The engine of a quad has its exhaust port at the front, but the silencer is at the back. This pipe joins them past the right side of the cylinder.

Datum: the centre of the port flange's front face.
- The pipe starts there, heading forward. It ends 110 mm to the right and 395 mm behind, at the same height, heading rearward into a second flange.
- Both flanges have a 28 mm bore.
- The steering column stands 185 mm ahead.
- Beside the engine there is a lane from 115 mm (cooling fins) to 175 mm (the rider's leg guard) to the right. A wrap 3 mm thick goes round the pipe.
- A heat shield lies 77 mm above.
- The silencer's mounts give, but push back with 170 N when the exhaust is hot.

Expect hot gas inside and wet mud outside. 50 a year.

Both ends lie at one height, so the whole run can lie in one plane, which makes bending and checking simple. I use 32 × 2 mm S235 tube; its 28 mm inside matches the flanges.

From the port it turns back through 144°, then 36°, and runs straight 143 mm to the right of the datum. With its wrap it is 38 mm wide in a 60 mm lane, and clears the fins by 9 mm and the guard by 13 mm. Two bends of about 22° bring it in to the rear flange.

All four bends have a 56 mm centre-line radius, so one die makes them. At 1.75 times the diameter they need a mandrel to stay round. The front bend reaches 139 mm ahead with its wrap, well short of the steering column.

The mounts' 170 N at 110 mm gives 19 N m at the port, or 14 MPa. Heat-resisting paint follows welding.

CAD program (build123d, mm):

```python
"""Exhaust pipe. The brief's datum lies at (35, 332.5, 0); x points to the left and y to the rear."""

import math
from build123d import *

Y = Vector(0, 1, 0)


def tan(degrees):
    return math.tan(math.radians(degrees))


AXLE_Z = 305
DROOP = 46
DRIVE_Z = AXLE_Z + DROOP
ENGINE_Y = 533
PORT = (35, -193, 249)
PIPE_D = 32
PIPE_BEND = 56
PIPE_JOINT_Y = 735
FLANGE_T = 6
PIPE_GASKET_T = 1.5
HEADER_X, HEADER_Y, HEADER_SWEEP = -108, (293, 580), 36  # its straight runs between the cylinder and the guard, inside the frame
INLET_X = -75


def ring(d, wall):
    with BuildSketch() as sk:
        Circle(d / 2)
        Circle(d / 2 - wall, mode=Mode.SUBTRACT)
    return sk.sketch


def centre_line(path, r):
    with BuildLine() as line:
        FilletPolyline(*path, radius=r)
    return line.wire()


def bent(section, path, r):
    """Sweeps a tube's section along a path of straights and bends."""
    start, heading = Vector(path[0]), Vector(path[1]) - Vector(path[0])
    across = heading.cross(Vector(path[2]) - Vector(path[1]))
    sweep(Plane(start, x_dir=across, z_dir=heading) * section, centre_line(path, r))


PORT_AT = Vector(PORT) + Vector(0, ENGINE_Y, DRIVE_Z)
PIPE_START = PORT_AT - Y * PIPE_GASKET_T
PIPE = [(PORT_AT.X, PIPE_START.Y - FLANGE_T), (PORT_AT.X, HEADER_Y[0] - (PORT_AT.X - HEADER_X) / tan(HEADER_SWEEP)), *((HEADER_X, y) for y in HEADER_Y), (INLET_X, 660), (INLET_X, PIPE_JOINT_Y - PIPE_GASKET_T - FLANGE_T)]

with BuildPart() as p:
    bent(ring(PIPE_D, 2), PIPE, PIPE_BEND)

result = p.part
```
